The piston of a double-acting gripper cylinder with a return spring below it. Depths are from its upper face at the top of its stroke.

- Cylinder: 63 mm bore, end wall 1 mm above; stroke 14.3 mm; 8 bar on either side.
- Upper air inlet: 3 mm hole in the cylinder wall, centred 1.5 mm down.
- Upper stop: a fixed flange, 24 mm across, with its face 5 mm down.
- Rod: 13.985 mm, ending 17 mm down, with an M6 thread.
- Lower stop: a fixed ring, 53 to 59 mm across, 36.8 mm down.
- Spring: 50 mm outside, 5.3 mm wire, 50.8 mm long at this position, standing on a fixed seat 53.8 mm down; 510 to 830 N.
- Switches outside the cylinder must sense it at any rotation.
- Metal must not rub on the bore.
- 800 a year.

Every feature is round, so the piston is turned all over from 6061-T6, the spring's pocket with a face-grooving tool, and then anodised. Aluminium is light and lets a magnet be sensed.

It is 22.5 mm high and 62.7 mm across. Three grooves carry an O-ring, a magnet ring that needs no clocking, and a guide band that keeps the metal off the bore. The upper rim steps in to 58 mm, so air from the side inlet can spread over the crown.

A 5 mm well takes the fixed flange. Below it, a socket 12 mm deep holds the rod square, and the M6 screw clamps it from beneath.

The spring sits under a 3 mm crown. A 51 mm seat centres its end, and a 53 mm pocket leaves the working coils free. The skirt's end lands on the lower stop.

CAD program (build123d, mm):

```python
"""Piston. Its origin is on the crown"""

from build123d import *

EDGE = 0.4
BORE_TOP = 58
LEAD_IN, CHAMFER = 0.8, 0.5
ROD_BORE = 14
BUSH_FLANGE = 6
CROWN_Z, PISTON_D, PISTON_H, CROWN_T = 57, 62.7, 22.5, 3
RIM_D, RIM_H = 58, 3  # the step lets the closing air in
WELL_D, ROD_SEAT, SCREW_HOLE, HUB_D, HUB_SHOULDER_D = 26, 12, 6.4, 30, 36
PISTON_SEAL_AT = 6.5
PISTON_GROOVE_D = 57.9
PISTON_GROOVE_W = 3.6
MAGNET_AT = 12.4
MAGNET_GROOVE_D = 56
MAGNET_GROOVE_W = 5.2
BAND_AT = 18.6
BAND_GROOVE_D = 59.85
BAND_GROOVE_W = 4.1
WELL = CROWN_Z - BORE_TOP + BUSH_FLANGE
SPRING_SEAT_D, SPRING_SEAT, SPRING_POCKET = 51, 5, 53


def half_section(points):
    """A turned outline of (diameter, z), ready to revolve about z."""
    with BuildSketch(Plane.XZ) as section:
        with BuildLine():
            Polyline([(d / 2, z) for d, z in points], close=True)
        make_face()
    return section.sketch


def groove(d, root_d, middle, width):
    """The corners of a groove in a turned outline that runs upward."""
    return [(d, middle - width / 2), (root_d, middle - width / 2), (root_d, middle + width / 2), (d, middle + width / 2)]


with BuildPart() as piston:
    seat_mouth = -CROWN_T - SPRING_SEAT
    revolve(half_section([
        (SCREW_HOLE, -PISTON_H), (HUB_D, -PISTON_H), (HUB_D, seat_mouth), (HUB_SHOULDER_D, seat_mouth), (HUB_SHOULDER_D, -CROWN_T),
        (SPRING_SEAT_D, -CROWN_T), (SPRING_SEAT_D, seat_mouth + EDGE), (SPRING_SEAT_D + 2 * EDGE, seat_mouth), (SPRING_POCKET, seat_mouth),
        (SPRING_POCKET, EDGE - PISTON_H), (SPRING_POCKET + 2 * EDGE, -PISTON_H), (PISTON_D - 2 * EDGE, -PISTON_H), (PISTON_D, EDGE - PISTON_H),
        *groove(PISTON_D, BAND_GROOVE_D, -BAND_AT, BAND_GROOVE_W),
        *groove(PISTON_D, MAGNET_GROOVE_D, -MAGNET_AT, MAGNET_GROOVE_W),
        *groove(PISTON_D, PISTON_GROOVE_D, -PISTON_SEAL_AT, PISTON_GROOVE_W),
        (PISTON_D, -RIM_H - LEAD_IN), (PISTON_D - 2 * LEAD_IN, -RIM_H), (RIM_D, -RIM_H), (RIM_D, -CHAMFER), (RIM_D - 2 * CHAMFER, 0),
        (WELL_D + 2 * CHAMFER, 0), (WELL_D, -CHAMFER), (WELL_D, -WELL), (ROD_BORE + 2 * EDGE, -WELL), (ROD_BORE, -WELL - EDGE),
        (ROD_BORE, -WELL - ROD_SEAT), (SCREW_HOLE, -WELL - ROD_SEAT)]), Axis.Z)

result = piston.part
```
